Each side of a toy robot's head has a round ear that carries an antenna. Design the ear; we use 600 a year, indoors.

Datum: the ear's centre on the head's side. The side is flat for at least 10 mm all round. It has a slot there, 10.2 × 3.2 mm, with its long side square to the antenna. A peg may reach 2 mm in.

The antenna is a flat blade, 2.6 mm thick. Its lower end is a 7 mm round centred on the datum, its waist is 6.2 mm wide, and its tip is 24.3 mm away. It must not swing out of line by more than 1 mm at the tip while the joint sets. In use a finger presses that tip toward the head with 10 N.

The antenna's direction depends on this disc, so its peg is flat: 10 × 3 mm and 2 long. With 0.1 mm of play a side it can turn about 1.4°, which moves the tip by 0.6 mm.

The disc is 14.8 mm across and stays on the head's flat. Pressing the tip with 10 N tilts it with 10 × 24.3 = 243 N·mm. Glued over its whole face, 14 mm across, it sees 243/(π × 14³/32) = 0.9 MPa at the edge.

A channel 0.6 mm deep, shaped exactly like the blade, places the antenna and runs out at the rim. The disc is 3.2 mm thick, so 2.6 remains under the channel.

Play in the channel would let the antenna swing too far while the glue sets. With 0.1 mm a side, the blade's round against one side and its waist against the other at the rim, 6.3 mm further up, the tip would be 0.2 × 24.3/6.3 − 0.1 = 0.7 mm out. With the peg's 0.6 that would make about 1.3 mm, 0.3 more than allowed. So the channel has no play: it is 7 mm across at the round and 6.2 at the waist, and is eased by hand until the blade just presses in. Only the peg's 0.6 mm is then left.

It is a PLA filament print, outer face down and peg up. The channel is then a shallow bridge about 7 mm wide, which needs no supports. The outer edge has a 0.9 mm chamfer.

The part in CadQuery (millimetres):

```python
"""Ear disc."""

import math

import cadquery as cq

PEG_R = 0.8  # radius of the peg's corners
LEAD_IN = 0.4
EAR_D = 14.8
EAR_T = 3.2
EAR_EDGE = 0.9
EAR_PEG_W, EAR_PEG_T, EAR_PEG_L = 10, 3, 2  # wide across the antenna
BLADE_L = 20.8
BLADE_W = 6.2
BLADE_END_D = 7
BLADE_SUNK = 0.6


def flat_peg(width, thickness, length):
    """Along -z, with a lead-in at its tip."""
    return (
        cq.Workplane("XY")
        .rect(width, thickness)
        .extrude(-length)
        .edges("|Z")
        .fillet(PEG_R)
        .faces("<Z")
        .edges()
        .chamfer(LEAD_IN)
    )


def blade_channel():
    """The blade's round end and half its length, with the neck blended in."""
    end_r = BLADE_END_D / 2
    blend_r = BLADE_L / 2
    # centre of the blend, tangent to the blade's side and to its round end
    blend_x = BLADE_W / 2 + blend_r
    blend_y = math.sqrt((end_r + blend_r) ** 2 - blend_x**2)
    k = end_r / (end_r + blend_r)
    return (
        cq.Workplane("XY", origin=(0, 0, EAR_T))
        .moveTo(BLADE_W / 2, BLADE_L / 2)
        .lineTo(BLADE_W / 2, blend_y)
        .tangentArcPoint((k * blend_x, k * blend_y), relative=False)
        .threePointArc((0, -end_r), (-k * blend_x, k * blend_y))
        .tangentArcPoint((-BLADE_W / 2, blend_y), relative=False)
        .lineTo(-BLADE_W / 2, BLADE_L / 2)
        .close()
        .extrude(-BLADE_SUNK)
    )


peg = flat_peg(EAR_PEG_W, EAR_PEG_T, EAR_PEG_L)
channel = blade_channel()  # no play: the channel is eased by hand until the blade presses in
disc = (
    cq.Workplane("XY")
    .circle(EAR_D / 2)
    .extrude(EAR_T)
    .faces(">Z")
    .edges()
    .chamfer(EAR_EDGE)
    .faces("<Z")
    .edges()
    .fillet(LEAD_IN)
    .cut(channel)
    .union(peg)
)

result = disc
```
